Two hard shells make the calf of a powered prosthesis. We need the soft strip that joins and seals them, and that also holds the ankle boot's collar. Heights are from the floor.

Both shells are 2.2 mm thick and are bonded to the strip with sealant. The gap between them starts at the back at about 204 to 210 mm, comes forward and down over each side, runs down the front corners to about 115, swings back to the side near 83, dips to about 64 beside the ankle, and closes round the shin at 79 to 86. From the ankle forward round the shin no shell lies below it: there the strip itself makes the covers' lower edge.

The boot's collar is 58.6 mm wide and reaches from 39.3 mm ahead of the leg's axis to 41 behind it; it is bonded inside the lower part.

The wearer grips the leg at the front corners, between 130 and 160 mm. It sees water, knocks and skin. 200 a year, and we cannot print soft materials.

A strip that must seal, take knocks and feel soft suits TPU. It is injected between a right and a left half, round a core drawn upward.

Sealing comes from laps. Along each edge a tongue about 4 mm long and 1.1 thick runs under the shell, with 0.15 mm left for sealant. The lap at the rear runs out near the bottom edge. Between the shells the strip fills the full depth, 3.45 mm below the calf's surface, and keeps a 0.4 mm seam to each of them.

Its outside has a crease 0.9 mm proud. Towards the bottom it thickens inward by up to 2.9 mm, and that extra is cut to the boot collar's outline with a 0.1 mm glue line.

For the hand there are 26 dots on each side, about 1.5 mm across and 0.5 high. Part of the rear edge leans along the mould's pull, so that the halves can open.

The model, in build123d:

```python
"""Band."""

import functools
import math
from bisect import bisect
from build123d import *

CALF = [(58, -35, 29, 27, 26, 43), (71, -39.5, 34, 30.5, 27, 43.5), (86, -44.5, 36.5, 32.5, 28, 44), (104, -47, 38, 33.5, 28.5, 45),
        (127, -49.5, 38.5, 34, 30, 46), (147, -51, 39.3, 34.5, 32, 47.5), (158, -51, 39.7, 34.5, 34.5, 49), (167, -51, 40.2, 34.5, 39, 53.5),
        (176, -51, 41, 35, 42, 60), (188, -51, 42, 35.5, 42, 61), (204, -51, 42.5, 36, 42, 61.5), (214, -51, 42.5, 36, 41.5, 60.5),
        (222, -50.5, 42.5, 35, 40, 57.5), (231, -50, 41.5, 33, 37, 52)]
WALL, SEAM, LAP, LAP_T, LAP_END, BOND = 2.2, 0.4, 4, 1.1, 85, 0.15  # the band laps under both shells, in a bed of sealant
BAND = [(100, 210.5, 100, 208, 100, 204), (79, 209.5, 78, 206.5, 78, 201.5), (61.5, 206, 62, 203.5, 62.5, 195), (51, 201, 51.5, 197, 52.5, 186.5),
        (40, 194.5, 40.5, 187, 42, 176), (29.5, 190, 32, 180.5, 35, 169.5), (24, 188.5, 25, 177.5, 31, 165.5), (14.5, 179, 19, 168.5, 29, 162),
        (14.5, 167.5, 17.5, 160.5, 28.5, 154.5), (14.5, 145, 17.5, 143.5, 29, 140.5), (15, 125, 17.5, 128, 29, 127.5), (17.5, 117, 19.5, 121.5, 30, 121.5),
        (25, 110, 28, 113.5, 33, 117.5), (34, 98, 36, 101.5, 39, 108), (39.5, 88, 41.5, 94, 45.5, 99.5), (42, 82, 44.5, 83, 53, 86),
        (38, 73.5, 39, 71, 44, 65), (34, 71.5, 33.5, 69, 32.5, 62), (27.5, 79, 27, 77, 26.5, 72), (17, 85, 17, 83.5, 16.5, 77), (0, 86.5, 0, 85, 0, 79)]
BAND_RISE, BAND_THICK = (0.2, 0.9, -0.3), WALL + BOND + LAP_T  # the three lines above the calf; depth below it
SCARF = (40, 95, 0.022)  # before this girth and above this z the rear seam leans, so that it runs along the pull of the mould
DOTS = [(19.5, 158.5, 6), (22, 161.5, 7), (24.5, 158.5, 6), (27.3, 161.5, 7)]  # columns of grip dots: girth, first z, count
DOT_PITCH, DOT_R, DOT_SUNK = 5.5, 0.8, 0.3
BOOT_HALF = 29.3
BOOT_HIP = 27
BOOT_CORNER = 26
COLLAR_Y = (-39.3, 41)


def blend(points, at):
    """A point of the cubic B-spline with these control points."""
    k = min(int(at), len(points) - 4)
    t = at - k
    weights = ((1 - t) ** 3, 3 * t**3 - 6 * t * t + 4, -3 * t**3 + 3 * t * t + 3 * t + 1, t**3)
    return [sum(w * v for w, v in zip(weights, column)) / 6 for column in zip(*points[k:k + 4])]


def calf_row(z):
    """The calf's row at any height, on curves that never overshoot the given rows."""
    k = min(max(bisect([row[0] for row in CALF], z) - 1, 0), len(CALF) - 2)
    before, a, b, after = CALF[max(k - 1, 0)], CALF[k], CALF[k + 1], CALF[min(k + 2, len(CALF) - 1)]
    step = b[0] - a[0]
    t = (z - a[0]) / step

    def rate(p, q, r, i):
        s = [(v[i] - u[i]) / (v[0] - u[0]) for u, v in ((p, q), (q, r)) if u is not v]
        return 2 * s[0] * s[-1] / (s[0] + s[-1]) if s[0] * s[-1] > 0 else 0
    return [a[i] + t * t * (3 - 2 * t) * (b[i] - a[i]) + step * t * (1 - t) * ((1 - t) * rate(before, a, b, i) - t * rate(a, b, after, i)) for i in range(1, 6)]


def plan(girth, row, out=0.0):
    """A point of a level section, moved outward by out. Girth runs from 0 at the shin to 100 at the back, and on to 200."""
    front, half, hip, corner, rear = row
    right = [(0, front), (0.36 * half, front), (0.76 * half, front + 2.5), (0.98 * half, front + 16), (half, front + 38),
             (0.8 * half + 0.2 * hip + 0.5, (front + corner) / 2 + 16), (hip + 1.5, corner - 8), (hip - 2, corner + 3),
             (0.6 * hip, 0.3 * corner + 0.7 * rear), (0.26 * hip, rear), (0, rear)]
    net = [(-right[1][0], front), *right, (-right[-2][0], rear)]

    def at(g):
        x, y = blend(net, (100 - abs(100 - g % 200)) / 10)
        return Vector(x if g % 200 <= 100 else -x, y)
    return at(girth) + (at(girth + 0.1) - at(girth - 0.1)).normalized().cross(Vector(0, 0, 1)) * out


def skin(girth, z, out=0.0):
    """A point of the calf, or of the surface that lies out mm outside it."""
    point = plan(girth, calf_row(z))
    normal = plan(girth, calf_row(z), 1) - point
    lean = (plan(girth, calf_row(z + 3)) - plan(girth, calf_row(z - 3))).dot(normal) / 6
    return point + normal * out * math.hypot(1, lean) + Vector(0, 0, z)


GIRTHS = [(50 + 2.5 * k) % 200 for k in range(80)]


def ring(points):
    return Wire([Edge.make_spline(points, periodic=True, parameters=list(range(len(points) + 1)))])


@functools.cache
def band_lines():
    """Girth and z of the band's front edge, crease and rear edge, at close steps along it."""
    def beyond(row, middle):
        return [v if i % 2 else 2 * middle - v for i, v in enumerate(row)]
    rows = [blend([beyond(BAND[1], 100), *BAND, beyond(BAND[-2], 0)], k / 4) for k in range(4 * len(BAND) - 3)]
    return [[Vector(*row[i:i + 2]) for row in rows] for i in (0, 2, 4)]


def along_band(*sides):
    """A solid that follows the right half of the band. Each of its sides runs from one line to the next; a line is a list of (girth, z, out)."""
    faces = []
    for start, end in zip(sides, sides[1:] + sides[:1]):
        level = all(abs(a.X - b.X) + abs(a.Y - b.Y) < 1e-6 for a, b in zip(start, end))
        rails = [[skin(*(a + (b - a) * f)) for a, b in zip(start, end)] for f in ((0, 1) if level else (0, 1 / 3, 2 / 3, 1))]
        faces += Shell.make_loft([Wire([Edge.make_spline(rail, parameters=list(range(len(rail))))]) for rail in rails]).faces()
    ends = Wire.combine([e for face in faces for e in face.edges() if abs((e @ 0.5).X) < 0.01], tol=1e-4)
    return Solid(Shell(faces + [Face(end) for end in ends])).fix()


def lifted(line, out):
    return [place + Vector(0, 0, out) for place in line]


def scarfed(line):
    girth, z, rate = SCARF
    return [place + Vector(rate * max(girth - place.X, 0) * (place.Y > z) * place.Z, 0) for place in line]


def boot_ring(front, rear, out=0.0, corner=BOOT_CORNER):
    """A section of the boot, sloping from (y, z) in front to (y, z) behind. Moved outward by out, it keeps both heights."""
    row, slope = (front[0], BOOT_HALF, BOOT_HIP, corner, rear[0]), (rear[1] - front[1]) / (rear[0] - front[0] + 2 * out)
    points = [plan(girth, row, out) for girth in GIRTHS[::2]]
    return ring([p + Vector(0, 0, front[1] + (p.Y - front[0] + out) * slope) for p in points])


def collar_seat():
    """The room of the boot's collar, with its glue line."""
    return Solid.extrude(Face(boot_ring((COLLAR_Y[0], 50), (COLLAR_Y[1], 50), 0.1)), (0, 0, 50))


def inside(line):  # thicker where it seats the boot
    return [place - Vector(0, 0, BAND_THICK + 1.45 * (1 + math.tanh((82 - place.Y) / 5))) for place in line]
front, crease, rear = band_lines()
steps = [(b - a) / (skin(*b) - skin(*a)).length for a, b in zip(front, rear)]  # a millimetre across it
front, rear = [a + step * SEAM for a, step in zip(front, steps)], [b - step * SEAM for b, step in zip(rear, steps)]
front_lap = [a - step * LAP for a, step in zip(front, steps)]
rear_lap = [b + step * (SEAM + LAP * (1 + math.tanh((b.Y - LAP_END) / 4))) / 2 for b, step in zip(rear, steps)]  # runs out above the hem
left, right, under = BAND[9][2], BAND[9][4], -WALL - BOND
with BuildPart() as band:
    add(along_band(lifted(front, BAND_RISE[0]), lifted(crease, BAND_RISE[1]), scarfed(lifted(rear, BAND_RISE[2])), scarfed(lifted(rear, under)),
                   scarfed(lifted(rear_lap, under)), scarfed(inside(rear_lap)), inside(front_lap), lifted(front_lap, under), lifted(front, under)))
    add(collar_seat(), mode=Mode.SUBTRACT)
    with Locations(*[skin(girth, top - k * DOT_PITCH, BAND_RISE[1] + (BAND_RISE[2] - BAND_RISE[1]) * (girth - left) / (right - left) - DOT_SUNK)
                     for girth, top, count in DOTS for k in range(count)]):
        Sphere(DOT_R)
    mirror(about=Plane.YZ)

result = band.part
```
